The battery of a delivery robot lies on the floor plate and is drawn out to the rear for exchange. This part keeps it down and in line. Separate stops hold its ends.

Datum: the middle of the pack, on the plate; y points to the rear.

- Pack: 117 wide, 206 long, 68 mm high, 2.8 kg.
- Nylon wear strips 1.5 mm thick lie under it, over it and at both sides. It needs 0.5 mm of play at each side and above.
- A fuse holder, 40 × 14 mm, sticks on top at y = 88.
- At each rear corner a bracket fills the space beyond a line from (66, 115) to (122, 49).
- Room: 200 mm wide and 80 mm high, but for two upright hexagon spacers, 8 mm across flats, at (±88, 27).
- Load: the pack's 27 N sideways or upward, with the robot laid down for service.
- Dry, indoors. 300 a year.

The pack needs a tunnel that is open at both ends, and the floor plate already makes its bottom. A hat section does the rest: galvanised sheet, 1.52 mm thick, laser-cut and bent four times.

The inside follows from pack, strips and play: 117 + 2 × (1.5 + 0.5) = 121 mm wide, and 68 + 3 + 0.5 = 71.5 mm high. The top comes to 73 mm, under the 80 mm limit. At 206 mm the box is as long as the pack, so the strips can guide it over nearly its whole length.

The feet make it 162 mm wide, which clears the spacers by 2 mm at each side, and take four M3 screws on 146 × 150 mm, which is ample for 27 N. Square rear corners would run into the brackets by about 3 mm, so all four foot corners are cut off by 10 mm. The blank then has no wrong way round. Four slots of 80 × 18 mm open the roof, and they end short of the fuse holder's place.

CAD program (CadQuery, mm):

```python
"""Battery box."""

import cadquery as cq

THIN = 1.52
FOAM_SET = 2
CLEAR = {3: 3.4, 4: 4.5, 5: 5.5, 6: 6.6, 8: 9}  # clearance holes by screw
BATTERY = (117, 206, 68)
BOX_SCREWS = (146, 150)
BOX_CORNER = 10
RUNNER = (20, 200, 1.5)
PACK_PLAY = 0.5
BAY = (BATTERY[0] + 2 * (RUNNER[2] + PACK_PLAY), BATTERY[1] + 2 * FOAM_SET, BATTERY[2] + 2 * RUNNER[2] + PACK_PLAY)


def hat(span, height, overall, t, r, half_length):
    """Hat section: inside span and height, width over its feet."""
    inside = [(-overall / 2, 0), (-span / 2, 0), (-span / 2, height), (span / 2, height), (span / 2, 0), (overall / 2, 0)]
    x = span / 2 + t
    outside = [(overall / 2, t), (x, t), (x, height + t), (-x, height + t), (-x, t), (-overall / 2, t)]
    body = cq.Workplane("XZ").polyline(inside + outside).close().extrude(half_length, both=True)

    def at_bend(edge):
        return abs(edge.Center().x) < x + t

    def in_tight_bend(edge):
        return t / 2 < edge.Center().z < height + t / 2

    body = body.edges("|Y").filter(lambda e: at_bend(e) and in_tight_bend(e)).fillet(r)
    return body.edges("|Y").filter(lambda e: at_bend(e) and not in_tight_bend(e)).fillet(r + t)


box = hat(BAY[0], BAY[2], BOX_SCREWS[0] + 16, THIN, 1.6, BAY[1] / 2 - 2)
box = box.edges("|Z").edges("<X or >X").chamfer(BOX_CORNER)
box = box.cut(cq.Workplane("XY").rarray(*BOX_SCREWS, 2, 2).circle(CLEAR[3] / 2).extrude(THIN))
box = box.cut(cq.Workplane("XY", origin=(0, 0, BAY[2])).rarray(1, 42, 1, 4).slot2D(80, 18).extrude(THIN))

result = box
```
